A saxophone neck is a thin bent tube, and players bend it further when they force a mouthpiece on. It needs stiffening.

- Neck: brass, 0.8 mm wall, made of two halves with a seam along the inside of the bend.
- Measured along the centre line from the neck's lower end: a bend of 36 mm radius from 2 to 41 mm, one of 200 mm radius to 76 mm, then straight. The outside diameter falls from 22.8 mm at 13 mm to 16.8 mm at 77 mm.
- Load: 80 N at the tip, in the plane of the bend.
- The first 10 mm must stay free for a moving key ring, and the outside of the bend for a key.
- Hands grip the neck here.
- The bore must not change.
- 3,000 a year.

The outside of the bend is taken and the bore can't change, so the stiffening goes on the inside of the bend, as a rib standing on edge in the plane of the load. There it also covers the seam.

The rib is 3 mm thick and up to 4.2 mm deep. At the end of the tight bend the tube is 20.2 mm in diameter. Tube alone has a second moment of area of about 2,300 mm⁴; with the rib, 4.1 mm deep there, it has about 3,800. Whether that suffices for 80 N has to be tested.

It starts at 13 mm, clear of the key ring, runs to 77 mm, just past the end of the second bend, and fades out at each end, so that stiffness doesn't stop abruptly and no corner meets the hand.

A flat part with a curved edge suits laser cutting from brass C260 sheet, with no tool. It is tumbled to round the edges, soldered along the neck and painted.

CAD program (FreeCAD, mm):

```python
"""Neck brace. A rib under the bend of the neck.

Drawn flat in XY: the neck's lower end is at x = 0, y = 477; from there the neck rises along +Y and bends towards -X.
"""

from math import atan, degrees, radians

import FreeCAD as App
import Part
from FreeCAD import Vector


def arc(r, turn):
    return r * radians(abs(turn)), turn


NECK_Z = 477
NECK_D = 24
TIP_D = 13.5
CORK_L = 32
CORK_TAPER = 1 / 80
FERRULE_L = 1.5
NECK = [(2, 0), arc(36, -62), arc(200, -10), (66, 0)]
NECK_L = sum(length for length, _ in NECK)
ARM_T = 3


def pos(x, y, z):
    return App.Placement(Vector(x, y, z), App.Rotation())


def turned(axis, angle):
    return App.Placement(Vector(0, 0, 0), App.Rotation(Vector(*axis), angle))


def walk(place, legs, s):
    """The section at length s of a centre line."""
    for k, (length, turn) in enumerate(legs):
        step = s if k == len(legs) - 1 else min(s, length)
        if turn:
            r = length / radians(turn)
            place = place * pos(r, 0, 0) * turned((0, 1, 0), turn * step / length) * pos(-r, 0, 0)
        else:
            place = place * pos(0, 0, step)
        s -= step
    return place


def neck(s):
    """A steep cone, then a slim one under the cork."""
    steep = (NECK_D - TIP_D - CORK_TAPER * NECK_L) * max(1 - s / (NECK_L - CORK_L - FERRULE_L), 0)
    return walk(pos(0, 0, NECK_Z), NECK, s), (TIP_D + CORK_TAPER * (NECK_L - s) + steep) / 2


def skin(tube, s, angle):
    """On the wall of the neck, z pointing out."""
    place, r = tube(s)
    slope = degrees(atan(tube(s + 1)[1] - r))
    return place * turned((0, 0, 1), angle) * pos(r, 0, 0) * turned((0, 1, 0), 90 + slope)


def under(s, out=0):
    p = (skin(neck, s, 180) * pos(0, 0, out)).Base
    return Vector(p.x, p.z, -ARM_T / 2)


edges = []
for s, end in ((13, 27), (27, 41), (41, 59), (59, 77)):
    edges.append(Part.Arc(under(s), under((s + end) / 2), under(end)).toShape())
edges += [
    Part.Arc(under(77), under(75.5, 1.6), under(72, 2.5)).toShape(),
    Part.LineSegment(under(72, 2.5), under(43, 4)).toShape(),
    Part.Arc(under(43, 4), under(30, 4), under(18, 2.5)).toShape(),
    Part.Arc(under(18, 2.5), under(14.5, 1.6), under(13)).toShape(),
]
brace = Part.Face(Part.Wire(edges)).extrude(Vector(0, 0, ARM_T))

result = brace
Part.show(result)
```
